Two cameras hang under the bow of an underwater crawler, between two upright frame plates. This part bridges the plates and carries both cameras.

Datum: the centre line and the large camera's vertical axis, at the height of the plates' tops; aft is positive. The plates are 20 mm thick with inner faces at x = ±122. They take M8 screws from above at x = ±132, y = 3 and 38. Aft of y = 64 they rise higher.

The large camera takes three M6 screws on a 38 mm radius, the first straight aft. The small one takes two M6 at x = 65 and 107, y = −17.

Ahead of y = −9, a foam piece above leaves 21 mm over the plates, and 26 mm within 107 mm of the centre line. The float's bow is at y = −84.

The cameras weigh about 5 kg; allow 100 N for lifting jerks. The picture must not wobble. It sits in sea water, and every gram counts against buoyancy. Yearly need: 10.

Weight in water matters here and the load is small, which points to polypropylene: it floats and does not corrode. A plain plate, routed from 20 mm sheet, is enough.

It measures 284 x 108 mm, flush with the outer faces of both frame plates, and ends 8 mm ahead of the step where they rise. The corners are rounded at 3 mm.

Stiffness sets the thickness. With 100 N in the middle of a 264 mm span, 20 mm sheet bends by about 0.4 mm, taking a modulus of 1300 MPa. Sheet of 10 mm would bend eight times as far, 3.3 mm, and the picture would move. The 20 mm also fits under the foam. The M6 heads stand where it leaves more room, and the M8 heads behind it.

Four 9 mm holes take the M8 screws and five of 6.6 mm the cameras' M6, all drilled square through the plate. The front edge has two blind holes, 11 mm wide and 12 mm deep.

The model, in build123d:

```python
"""Deck. z = 0 is its underside, on the plates' tops; y = 0 lies 448 mm aft of the large camera's axis."""

import math
from functools import cache
from typing import NamedTuple
from build123d import *

PLATE = 20
KEEL_X = 122
DECK_BOW = -500
DECK_L = 108
DECK_JOINT_Y = (-445, -410)
DECK_SOCKET_X, DECK_SOCKET = 98, (11, 12)  # blind holes in the deck's front edge
CAMERA_Y = -448
CAMERA_SCREW_R = 38
MONO_AT = (86, -486, 240)
MONO_CLAMP_Y = -465
MONO_SCREW = 21
KEEL_OUT = KEEL_X + PLATE
PITCH = {1.6: 0.35, 2: 0.4, 2.5: 0.45, 3: 0.5, 4: 0.7, 5: 0.8, 6: 1, 8: 1.25, 10: 1.5}
CLEARANCE = {1.6: 1.8, 2: 2.4, 2.5: 2.9, 3: 3.4, 4: 4.5, 5: 5.5, 6: 6.6, 8: 9, 10: 11}
FINE = 1.5  # pitch of the housings' threads and of all connector ports
Y = Vector(0, 1, 0)
Z = Vector(0, 0, 1)


def at(origin, z=Z, x=None):
    return Location(Plane(origin, x_dir=x, z_dir=z))


def polar(r, degrees, z=0):
    return Vector(r * math.cos(math.radians(degrees)), r * math.sin(math.radians(degrees)), z)


class Drilled(NamedTuple):
    at: Vector
    along: Vector
    d: float
    depth: float
    through: bool = True
    pitch: float = 0  # of a tapped hole
    reamed: bool = False
    bore: tuple = (0, 0)  # a counterbore's diameter and depth
    coned: bool = False  # the counterbore ends in a drill's point

    @property
    def core(self):
        """Diameter and depth of the drilling: a blind thread has three pitches of room under it."""
        return round((self.d - self.pitch) * 20) / 20, self.depth + (0 if self.through else 3 * self.pitch)

    def seat(self, lift=0):
        """Where a screw's head bears, lift above the counterbore's floor."""
        return at(self.at + self.along * (self.bore[1] - lift), -self.along)


def hole(point, along, d, depth, through=True, **more):
    return Drilled(Vector(point), Vector(along).normalized(), d, depth, through, **more)


def clear(point, along, m, depth, **more):
    return hole(point, along, CLEARANCE[m], depth, **more)


def tapped(point, along, m, depth, through=False):
    return hole(point, along, m, depth, through, pitch=PITCH.get(m, FINE))


def drill(holes):
    """Takes the holes out of the part that is being built."""
    tools = []
    for h in holes:
        (core, deep), (wide, sunk) = h.core, h.bore
        steps = [(wide / 2, -1), (wide / 2, sunk), (h.d / 2, sunk + 0.3 * (wide - h.d) * h.coned)] if wide else [(h.d / 2, -1)]
        steps += [(h.d / 2, h.depth), (0, h.depth)] if h.through else [(h.d / 2, h.depth), (core / 2, h.depth), (core / 2, deep), (0, deep + 0.3 * core)]
        wire = Wire.make_polygon([(r, 0, z) for r, z in dict.fromkeys([(0, -1), *steps])])
        tools.append(Solid.revolve(Face(wire), 360, Axis.Z).moved(at(h.at, h.along)))
    add(tools, mode=Mode.SUBTRACT)


def through_plate(points, m, t=PLATE, tap=False):
    return [tapped((*p, t), -Z, m, t, True) if tap else clear((*p, t), -Z, m, t) for p in points]


CAMERA_SCREWS = [polar(CAMERA_SCREW_R, a) for a in (90, 210, 330)]
DECK_CAMERA_HOLES = through_plate([(p.X, CAMERA_Y + p.Y) for p in CAMERA_SCREWS], 6)
DECK_MONO_HOLES = through_plate([(MONO_AT[0] + s * MONO_SCREW, MONO_CLAMP_Y) for s in (-1, 1)], 6)
DECK_HOLES = [
    *through_plate([(s * (KEEL_X + PLATE / 2), y) for s in (-1, 1) for y in DECK_JOINT_Y], 8), *DECK_CAMERA_HOLES, *DECK_MONO_HOLES,
    *[hole((s * DECK_SOCKET_X, DECK_BOW, PLATE / 2), Y, *DECK_SOCKET, False) for s in (-1, 1)],
]


@cache
def make_deck():
    with BuildPart() as deck:
        with BuildSketch():
            with Locations((0, DECK_BOW + DECK_L / 2)):
                RectangleRounded(2 * KEEL_OUT, DECK_L, 3)
        extrude(amount=PLATE)
        drill(DECK_HOLES)
    return deck.part


result = make_deck()
```
